A plastic cover hides the motors at a robot's shoulder. This part closes it from behind and carries it. Positions are from the J2 motor's axis, across and up, in mm.

- Turret: flat face with a 180 mm round motor pocket and four M6 threads at 101 radius, at 150°, 210°, 250° and 290°.
- Motor: 130 mm square flange, fitted after this part.
- Cover: its rim stands 1 mm outside an outline with corners at (−248, −187), (42, −187), (76, −130), (76, 73) and (−248, 81), rounded. Four M5 posts at (−228, −140), (−226, 35), (−130, 59) and (50, −113).
- Grease plug to be reached at (−79, 0).
- Harness passes at (−46, −149) in a grommet for a 46 mm hole; its M6 clamp screw is at (−132, −169).
- A guard is screwed on with M5 at (−220, −105) and (−220, −45).
- Coolant mist; 120 a year.

Everything here lies in one plane, so a single flat piece of 3 mm S235 does the job. It is laser-cut, its edges are broken, and it is painted.

The outline follows the cover's rim, 1 mm inside it. That alone would leave the motor pocket open, because the pocket reaches 90 mm from the axis while this outline stops at 76 mm on one side and about 75 mm above. I therefore add a disc of 196 mm round the axis, which overlaps the pocket by 8 mm.

A 133 mm square window lets the 130 mm motor flange through. An 18 mm slot runs from it to the grease plug, so the plug can be reached with the plate on.

Sheet of 3 mm is too thin for good threads. The clamp and the guard get self-clinching nuts, one M6 and two M5. The posts and the turret screws have clearance holes.

The part in FreeCAD (millimetres):

```python
"""Shoulder plate. Closes the shoulder cover from behind.

x runs across and z up. The J2 motor's axis is at x = 150, z = 525, and the plate's back lies on the turret's face at y = 27."""

import math
import FreeCAD as App
import Part
from FreeCAD import Vector

SHOULDER_X, SHOULDER_Z = 150, 525
SHEET = 3
COLLAR_Y = 27
SHOULDER_OUTLINE = [(-98, 338, 26), (192, 338, 40), (226, 395, 60), (226, 598, 26), (-98, 606, 44)]
SHOULDER_BOSSES = [(-78, 385), (-76, 560), (20, 584), (200, 412)]
CLEAR = {5: 5.5, 6: 6.6}
CLINCH_HOLE = {5: 6.4, 6: 8.7}  # self-clinching nuts: shank


def around(d, angles, centre=(0, 0)):
    return [(centre[0] + d / 2 * math.cos(math.radians(a)), centre[1] + d / 2 * math.sin(math.radians(a))) for a in angles]


def outline(corners):
    """A face at the plate's back through corners (x, z, radius)."""
    points = [Vector(x, COLLAR_Y, z) for x, z, r in corners]
    arcs = []
    for k, p in enumerate(points):
        r = corners[k][2]
        a = (points[k - 1] - p).normalize()
        b = (points[(k + 1) % len(points)] - p).normalize()
        half = a.getAngle(b) / 2
        reach = r / math.tan(half)
        middle = p + (a + b).normalize() * (r / math.sin(half) - r)
        arcs.append((p + a * reach, middle, p + b * reach))
    edges = []
    for k, arc in enumerate(arcs):
        edges.append(Part.Arc(*arc).toShape())
        edges.append(Part.LineSegment(arc[2], arcs[(k + 1) % len(arcs)][0]).toShape())
    return Part.Face(Part.Wire(edges))


def rectangle(u0, u1, v0, v1, r):
    return outline([(u0, v0, r), (u1, v0, r), (u1, v1, r), (u0, v1, r)])


def prism(face):
    """Extrudes a face through the sheet."""
    return face.extrude(Vector(0, SHEET, 0))


def rods(d, at):
    """Cylinders through the sheet at each place (x, z)."""
    return [Part.makeCylinder(d / 2, SHEET, Vector(x, COLLAR_Y + SHEET, z), Vector(0, -1, 0)) for x, z in at]


SHOULDER = (SHOULDER_X, SHOULDER_Z)
COLLAR_SCREWS = around(202, (150, 210, 250, 290), SHOULDER)
J2_OUTLET = (SHOULDER_X - 79, SHOULDER_Z)
BACK_PLATE_WAY, TURRET_CLAMP = (104, 376), (18, 356)
GUARD_SCREWS = [(-70, 420), (-70, 480)]
WINDOW = 133
LID = 196

plate = prism(outline(SHOULDER_OUTLINE))
plate = plate.fuse(rods(LID, [SHOULDER])[0]).removeSplitter()

window = prism(rectangle(SHOULDER_X - WINDOW / 2, SHOULDER_X + WINDOW / 2, SHOULDER_Z - WINDOW / 2, SHOULDER_Z + WINDOW / 2, 6))
plate = plate.cut(window)
outlet = prism(rectangle(J2_OUTLET[0] - 9, SHOULDER_X + 9, SHOULDER_Z - 9, J2_OUTLET[1] + 9, 8))  # way to the grease outlet
plate = plate.cut(outlet)

holes = rods(CLEAR[6], COLLAR_SCREWS)
holes += rods(CLEAR[5], SHOULDER_BOSSES)
holes += rods(46, [BACK_PLATE_WAY])
holes += rods(CLINCH_HOLE[6], [TURRET_CLAMP])
holes += rods(CLINCH_HOLE[5], GUARD_SCREWS)

result = plate.cut(holes).removeSplitter()
Part.show(result)
```
